The lowest part of a binnacle's removable hood is a hoop that slips over the compass chamber. The chamber is 277 mm across; a bead on it supports the hoop's lower edge, which is the datum, and its rim ends 27 mm above that. A spun lip with a flat underside, from 135 to 141 mm radius, is soldered on top. Three 4 mm locking studs are brazed in, 5 mm up, at 27°, 147° and 267° from aft towards starboard, with a 15 mm wide catch soldered outside over each. An 8.5 mm hole at 31.5°, 16 mm up, meets one in the chamber. The hood lifts off when a mark at 50° has been turned over the chamber's index. A pull on the hood can load one stud with 360 N. Salt spray, no magnetic metal, 100 a year.

A hoop of one section with a few holes is cheapest as a flat strip, so I cut and scribe brass C260, then roll it and close the seam.

The bore is 279 mm, 1 mm a side over the chamber, so the hood drops on easily. The height of 29 mm carries the lip 2 mm above the chamber's rim, and the overlap sheds spray.

The wall is 2.5 mm, because the studs are held only by their length in it. With 360 N acting about 3 mm inward of the wall's middle, a brazed joint sees roughly 1.1 Nm. The same thickness gives the lip a solder seat and the lower edge a firm stand on the bead.

The stud holes are 4.1 mm, which leaves a gap for the braze. The 6 mm mark at 50° shows where the hood lifts off; there is a second mark at 61.5°. Two fine lines run round the outside.

The part in OpenSCAD (millimetres):

```openscad
// Band.

$fn = 96;
BAND_FN = 720; // for the large radius of the band
eps = 0.01;

// the hole through band and chamber
PEEP_D = 8.5;
PEEP_Z = 473;
PEEP_TURN = 31.5;

BAND_R = 142;
BAND_T = 2.5;
BAND_Z = 457;
BAND_H = 29;
BAND_LINES = [6.5, 23.5];
LINE_W = 0.3;
LINE_DEPTH = 0.3;

BAND_MARKS = [50, 61.5]; // with the first over the index, the hood lifts off
MARK_L = 6;

CATCH_TURN = 27;
CATCHES = 3;
STUD_HOLE = 4.1;
STUD_Z = 462;
CATCH_TURNS = [for (k = [0 : CATCHES - 1]) CATCH_TURN + 360 * k / CATCHES];

// turn, height and diameter of each hole
BAND_HOLES = concat(
    [[PEEP_TURN, PEEP_Z - BAND_Z, PEEP_D]],
    [for (turn = CATCH_TURNS) [turn, STUD_Z - BAND_Z, STUD_HOLE]]
);

// A place on a round wall, turn degrees from aft, with its z axis pointing out.
module radial(turn, z, radius) {
    rotate([0, 0, turn])
        translate([0, -radius, z])
            rotate([90, 0, 0])
                children();
}

module band() {
    difference() {
        rotate_extrude($fn = BAND_FN)
            difference() {
                translate([BAND_R - BAND_T, 0])
                    square([BAND_T, BAND_H]);
                for (z = BAND_LINES)
                    translate([BAND_R - LINE_DEPTH, z - LINE_W / 2])
                        square([2 * LINE_DEPTH, LINE_W]);
            }

        for (turn = BAND_MARKS)
            radial(turn, 0, BAND_R)
                translate([-LINE_W / 2, -eps, -LINE_DEPTH])
                    cube([LINE_W, MARK_L + eps, 2 * LINE_DEPTH]);

        for (hole = BAND_HOLES)
            radial(hole[0], hole[1], BAND_R)
                translate([0, 0, -2 * BAND_T])
                    cylinder(d = hole[2], h = 2 * BAND_T + eps);
    }
}

band();
```
